- One of two front legs on which a 900 g drone stands; it also houses a radio antenna.
- Positions from the motor's axis, z up from the foot's end and parallel to that axis, in mm.
- Top: meets a round pod, 27.2 outside and 24.6 inside, at z 61.5. Two 2 × 6 mm tapping screws, with heads 3.8 across, go up into the pod 6.7 inboard and 8.0 tailward, and 10.4 inboard and 1.2 tailward.
- Foot: must touch the ground 24 tailward and 3.5 inboard, which keeps the camera off the ground: the rear feet end at z 30.8, so the drone rests about 9° nose up.
- A red lamp window takes the outboard side of the top, from 5.6 outboard and above z 55.6.
- Antenna: a strip 4.8 × 0.8 × 45, standing along the leg, with its cable going up into the pod.
- Load: 18 N upward on the foot.
- Grass, dust and knocks; 50,000 a year.

The antenna rules out metal, so the leg is a hollow PC-ABS moulding, with walls of about 1.2 mm in the shank. The offset foot makes it lean about 23°. I draw the mould along the leg's own length, so the core leaves straight out of the top.

The shank grows from 7.6 × 9 mm at the foot to 11.4 × 15 mm at z 54, then flares to the pod's full round. Bending grows the same way: 18 N × 22 mm = 0.4 N·m at the top of the shank, or about 3 MPa.

A slot in the tip takes the antenna's lower end, with 0.05 mm on each side for the glue that holds it, and the hollow above leaves room for the strip and its cable. A shallow spigot, 1.1 mm high, centres the leg in the pod. The two screws sit in wells reached from below, about 3 mm deep on the screws' axes and open at the flare's side, and widened so that their pins clear both the upright and the lean. The outboard side of the flare is cut away for the lamp window.

The part in CadQuery (millimetres):

```python
"""Left leg: the right one, mirrored. The result has its origin in the middle of the foot's end, z along the leg, x outboard and y toward the nose."""

import math
import cadquery as cq

CLEAR = 2.2
HEAD_ROOM = 4.2
ROTOR_X, ROTOR_Y = 137.5, 108
PIVOT = (34, -52)
FRONT_SWEEP = math.degrees(math.atan2(-ROTOR_Y - PIVOT[1], ROTOR_X - PIVOT[0]))
FRONT_RIM, FRONT_POD = 61.5, 27.2
LEG = [(0, -3.5, 24, 7.6, 9, 2.8), (0.8, -3.4, 23.7, 8.7, 10.2, 2.8), (54, 1.5, 2, 11.4, 15, 2.6), (57.5, 0.3, 0.6, 21.5, 22, 2.1), (FRONT_RIM, 0, 0, FRONT_POD, FRONT_POD, 2)]  # height, middle from the motor, width, length, fullness
LEG_ROOM = [(5, -3, 22, 6.4, 7.8, 2.8), (54.9, 1.55, 1.7, 9, 12.4, 2.6), (58.4, 0.2, 0.4, 18.6, 18.6, 2.1), (FRONT_RIM, 0, 0, 21.4, 21.4, 2), (62.8, 0, 0, 22.6, 22.6, 2)]
LEG_BOSS, LEG_SEAT = (-9.7, 3.9), 60.2  # from the motor, along and to each side of the arm
ANTENNA, ANTENNA_Z = (4.8, 0.8, 45), 2.6
LENS_X, LENS_Z = 5.6, 55.6
GLUE = 0.05


def tan(degrees):
    return math.tan(math.radians(degrees))


def polar(r, degrees):
    return r * math.cos(math.radians(degrees)), r * math.sin(math.radians(degrees))


def block(x0, x1, y0, y1, root, tip, draft):
    """A rectangle at its root, narrowing toward its tip by the draft."""
    return (
        cq.Workplane(origin=((x0 + x1) / 2, (y0 + y1) / 2, root))
        .rect(x1 - x0, y1 - y0)
        .extrude(tip - root, taper=draft)
    )


LEG_AXIS = cq.Vector(LEG[2][1] - LEG[1][1], LEG[2][2] - LEG[1][2], LEG[2][0] - LEG[1][0]).normalized()
LEG_FRAME = cq.Plane(origin=(*LEG[0][1:3], 0), xDir=cq.Vector(0, 1, 0).cross(LEG_AXIS), normal=LEG_AXIS)  # a leg's own z runs along it
ARM_TURN = cq.Location((0, 0, 0), (0, 0, 1), FRONT_SWEEP)
LEG_SCREWS = [(ARM_TURN * cq.Location((LEG_BOSS[0], side * LEG_BOSS[1], 0))).toTuple()[0][:2] for side in (1, -1)]


def oval(z, x, y, wide, long, n):
    """A level section of a leg; n = 2 is an ellipse, more is fuller."""
    power = lambda v: math.copysign(abs(v) ** (2 / n), v)
    points = [cq.Vector(x + wide / 2 * power(c), y + long / 2 * power(s), z) for c, s in (polar(1, 190 + 20 * k) for k in range(18))]
    return cq.Wire.assembleEdges([cq.Edge.makeSpline(points, periodic=True, parameters=list(range(19)))])


def leg_body(rows):
    return cq.Workplane(obj=cq.Solid.makeLoft([oval(*row) for row in rows], True))


def raked(x, y, d, start, end):
    """A cone, d across at its start, that clears both the upright and the leg's rake."""
    shift = LEG_AXIS * ((end - start) / LEG_AXIS.z / 2)
    spread = math.hypot(shift.x, shift.y) + abs(end - start) * tan(3)
    up = cq.Vector(0, 0, 1)
    first = cq.Wire.makeCircle(d / 2, cq.Vector(x, y, start), up)
    last = cq.Wire.makeCircle(d / 2 + spread, cq.Vector(x + shift.x, y + shift.y, end), up)
    return cq.Workplane(obj=cq.Solid.makeLoft([first, last], True))


def make_right_leg():
    spigot = (
        cq.Workplane("XZ")
        .polyline([(0, FRONT_RIM), (12.2, FRONT_RIM), (11.65, FRONT_RIM + 1.1), (0, FRONT_RIM + 1.1)])
        .close()
        .revolve(360, (0, 0, 0), (0, 1, 0))
        .intersect(block(-3.5, 20, -20, 20, FRONT_RIM, FRONT_RIM + 2, draft=20))
    )
    room = leg_body(LEG_ROOM)
    for x, y in LEG_SCREWS:
        room = room.cut(raked(x, y, 5.8, FRONT_RIM, 53))
    lens_notch = block(LENS_X, 20, -20, 20, LENS_Z, FRONT_RIM + 3, draft=-1)

    leg = leg_body(LEG).union(spigot).cut(room).cut(lens_notch)
    for x, y in LEG_SCREWS:
        for d, end in ((CLEAR, FRONT_RIM + 0.5), (HEAD_ROOM, 53.5)):
            leg = leg.cut(raked(x, y, d, LEG_SEAT, end))

    antenna_slot = cq.Workplane(origin=(0, 0, ANTENNA_Z)).box(
        ANTENNA[0] + 2 * GLUE, ANTENNA[1] + 2 * GLUE, 7 - ANTENNA_Z, centered=(True, True, False)
    )
    return cq.Workplane(obj=leg.val().moved(cq.Location(LEG_FRAME).inverse)).cut(antenna_slot)


result = make_right_leg().mirror("XZ")
```
